- Firm core of the upper grip on a pair of pliers; it passes the hand's squeeze to a steel tang.
- Datum: the pliers' pivot, handles along +x, z = 0 in the tang's middle plane.
- Tang outline: (57, 3.8), (151, 9.5), (151, 14.2), (50, 12.5). It is 6 mm thick at the grip's mouth and thins by 0.65° on each face.
- Three barbs on the tang's back, 16, 36 and 56 mm from its end, each 4 mm long and 0.8 mm high, square toward the pivot.
- A soft layer will be moulded over the palm side and both faces, and must not peel at its edges.
- The other handle needs the space below a line from (58, 0.5) to (154, 4.5).
- 445 N at x = 120. Hands may be wet or oily; the grip must not turn or come off.
- 200,000 a year.

Polypropylene is tough and shrugs off oil and water. It is injection moulded round a side core, which the tang's own taper lets out.

The socket follows the tang with 0.15 mm all round for adhesive, which also takes up scatter in the forging. Glue holds polypropylene only moderately even when primed, so the barbs add a positive catch. Three notches across the back, 0.5 mm longer than the barbs at each end, let them snap in.

The finished grip is 11 to 12 mm thick, with well-rounded corners on the palm side. Midway, 12/2 − 2.5 for the tang − 0.15 − 1.5 for the soft layer leaves about 1.9 mm of wall beside the tang.

A band 4.2 mm wide along the inner edge, and a rim at mouth and butt, stay at full height. The soft layer ends against these steps, so it has no thin edge to peel.

The part in CadQuery (millimetres):

```python
"""Outer sleeve."""

from math import cos, pi, radians, sin, sqrt, tan
import cadquery as cq

DRAFT = 5
EDGE_R = 1
BOX_T = 10
OUTER_TANG_T = 6
NECK_RAMP, NECK_R = 12, 15  # from the pliers' joint, BOX_T thick, down to the tang
TANG_DRAFT = 0.65  # on both faces
OUTER_TANG = ((57, 3.8, 15), (151, 9.5, 1.5), (151, 14.2, 1.5), (50, 12.5, 30))
BARBS = (16, 36, 56)
BARB_L = 4
BARB_FOOT = 1.5
OUTER_OUTLINE = ((44, 0.6), *OUTER_TANG, (40, 11))  # the forging from its neck to the butt
OUTER_GRIP = (((58, 1.3, 11.5), (80, 3.7, 12), (108, 5.4, 12), (135, 5, 11.5), (154, 5.5, 11)),
              ((49.3, 15.8), (52, 19.5), (56, 20.6), (60.5, 18.2), (66.5, 17), (78, 17.5), (103, 19), (135, 17.5), (157.5, 17)), 4.2)
GRIP_DRAFT, EDGE_SHARE, BACK_SHARE = 2, 0.18, 0.4  # the section's corner radii are shares of its thickness
MOUTH_R, BUTT_R, SECTIONS = 0.8, 4, 28
RIM, RIM_R = 2.7, 1.5
DENTS, DENT_R, DENT_DEPTH, DENT_BOW, DENT_ARC = (19.5, 40, 60.5), 5, 0.45, 7, 150  # grooves round the back, from the butt
CUSHION_T, BOND = 1.5, 0.15  # adhesive fills this gap all round the tang, and takes up the forging's scatter
NOTCH_PLAY = 0.5  # each barb catches in a notch of the sleeve, which the cushion fills under a dent
FAR = 150  # a cut that runs right through
UP = cq.Vector(0, 0, 1)


def outline(corners, plane="XY"):
    """A closed wire from corners (x, y) or (x, y, radius), the first of them sharp."""
    wire = cq.Workplane(plane).moveTo(*corners[0])
    for k in range(1, len(corners)):
        x, y, r = (*corners[k], 0)[:3]
        if not r:
            wire = wire.lineTo(x, y)
            continue
        corner = cq.Vector(x, y)
        before = (cq.Vector(*corners[k - 1][:2]) - corner).normalized()
        after = (cq.Vector(*corners[(k + 1) % len(corners)][:2]) - corner).normalized()
        half = before.getAngle(after) / 2
        start = corner + before * (r / tan(half))
        mid = corner + (before + after).normalized() * (r / sin(half) - r)
        end = corner + after * (r / tan(half))
        wire = wire.lineTo(start.x, start.y).threePointArc((mid.x, mid.y), (end.x, end.y))
    return wire.close()


def mouth(grip):
    """The upright plane along a grip: its origin lies in the mouth, and its x runs square to it."""
    a, b = cq.Vector(*grip[0][0][:2]), cq.Vector(*grip[1][0])
    along = (b - a).cross(UP).normalized()
    return cq.Plane((a + b) * 0.5, along, along.cross(UP))


def curve(points):
    return cq.Edge.makeSpline([cq.Vector(*p) for p in points])


def grip_section(a, b, thickness):
    """From the inner edge a to the round back b."""
    width, lean = (b - a).Length, thickness / 2 * tan(radians(GRIP_DRAFT))
    top = [(lean, thickness / 2, EDGE_SHARE * thickness), (width - lean, thickness / 2, BACK_SHARE * thickness)]
    corners = [(0, 0), *[(x, -y, r) for x, y, r in top], (width, 0), *top[::-1]]
    return outline(corners, cq.Plane(a, b - a, (b - a).cross(UP))).val()


def flowing(edge, back, under=0):
    """A loft between a grip's two curves, rounded at both ends; a core lies `under` beneath the back and both faces."""
    sections = []
    length = edge.Length()
    for k in range(SECTIONS + 1):
        at = (1 - cos(pi * k / SECTIONS)) / 2
        x, y, thickness = edge.positionAt(at).toTuple()
        a, b = cq.Vector(x, y), back.positionAt(at)
        ends = ((MOUTH_R, at * length), (BUTT_R, (1 - at) * length))
        inset = 0 if under else sum(r - sqrt(r * r - max(0.97 * r - d, 0) ** 2) for r, d in ends)
        across = (b - a).normalized()
        sections.append(grip_section(a + across * inset, b - across * (inset + under / abs(across.y)), thickness - 2 * (inset + under)))
    return cq.Workplane(obj=cq.Solid.makeLoft(sections))


def grip_body(grip):
    """The outside of a whole grip, with three dents round its back."""
    edge, back = curve(grip[0]), curve(grip[1])
    body = flowing(edge, back)
    for dent in DENTS:
        at = 1 - dent / back.Length()
        spot = back.positionAt(at)
        start = spot - cq.Vector(0, DENT_BOW + DENT_DEPTH)
        axis = (start.toTuple(), (start + back.tangentAt(at)).toTuple())
        groove = (
            cq.Workplane("XY")
            .moveTo(spot.x, spot.y + DENT_R - DENT_DEPTH)
            .circle(DENT_R)
            .revolve(DENT_ARC, *axis)
            .rotate(*axis, -DENT_ARC / 2)
        )
        body = body.cut(groove)
    return body


def barb_notches(tang):
    """A notch at each barb, widening toward both faces."""
    end = cq.Vector(*tang[-2][:2])
    along = (cq.Vector(*tang[-1][:2]) - end).normalized()
    out = along.cross(UP)
    spread = BOX_T * tan(radians(GRIP_DRAFT))
    low, high = -BARB_L - NOTCH_PLAY, NOTCH_PLAY
    sides = [(low, 0), (low - spread, BOX_T), (high + spread, BOX_T),
             (high, 0), (high + spread, -BOX_T), (low - spread, -BOX_T)]
    floor = [(-BARB_FOOT, 0), (-BARB_FOOT - spread, BOX_T), (BOX_T, BOX_T),
             (BOX_T, -BOX_T), (-BARB_FOOT - spread, -BOX_T)]
    notches = []
    for at in BARBS:
        seat = end + along * at
        depth = cq.Workplane(cq.Plane(seat, out, along)).polyline(floor).close().extrude(BOX_T, both=True)
        notches.append(
            cq.Workplane(cq.Plane(seat, along, out)).polyline(sides).close().extrude(BOX_T, both=True).intersect(depth))
    return notches


def cushion_room(grip, tang):
    """All that the second shot may fill: a zone short of the sleeve's band and rims, less its notched core, which has no guard."""
    edge, back, band = grip
    inner = [cq.Vector(*p[:2]) for p in edge]
    front, rear = ((cq.Vector(*back[k]) - inner[k]).normalized() for k in (0, -1))
    first = (front * band + cq.Vector(RIM, 0)) * (1 / abs(front.y)) + inner[0]
    last = rear * band + inner[-1] - cq.Vector(RIM, 0)
    start, end = first + front * 25, last + rear * 25
    corners = [
        (start.x, start.y),
        (first.x, first.y, RIM_R),
        *[(p.x + rear.x * band, p.y + rear.y * band, FAR) for p in inner[1:-1]],
        (last.x, last.y, RIM_R),
        (end.x, end.y),
    ]
    core = flowing(curve(edge), curve(back[:1] + back[4:]), CUSHION_T)
    for notch in barb_notches(tang):
        core = core.cut(notch)
    zone = outline(corners).extrude(BOX_T, taper=-GRIP_DRAFT).mirror("XY", union=True)
    return zone.cut(core)


def socket(corners, grip, thickness):
    """The tang's room in a grip, without the barbs."""
    top, root = thickness / 2 + BOND, OUTER_TANG_T / 2 + BOND
    plane = mouth(grip)
    # the ramp is cut off halfway up, clear of the mouth
    profile = outline([
        (-NECK_RAMP / 2, -1),
        (FAR, -1),
        (FAR, root - FAR * tan(radians(TANG_DRAFT))),
        (0, root, NECK_R),
        (-NECK_RAMP / 2, (root + top) / 2),
    ], plane).extrude(FAR, both=True)
    side = outline(corners).offset2D(BOND, "intersection").extrude(top, taper=DRAFT).intersect(profile)
    # the rim of the upper face, without the lines that run across it
    side = (
        side.edges(-cq.selectors.ParallelDirSelector(plane.zDir))
        .filter(lambda e: e.BoundingBox().zmin > 1)
        .fillet(EDGE_R)
    )
    return side.mirror("XY", union=True)


# The sleeve is a grip less the cushion's room and the tang's
result = (
    grip_body(OUTER_GRIP)
    .cut(cushion_room(OUTER_GRIP, OUTER_TANG))
    .cut(socket(OUTER_OUTLINE, OUTER_GRIP, BOX_T))
)
```
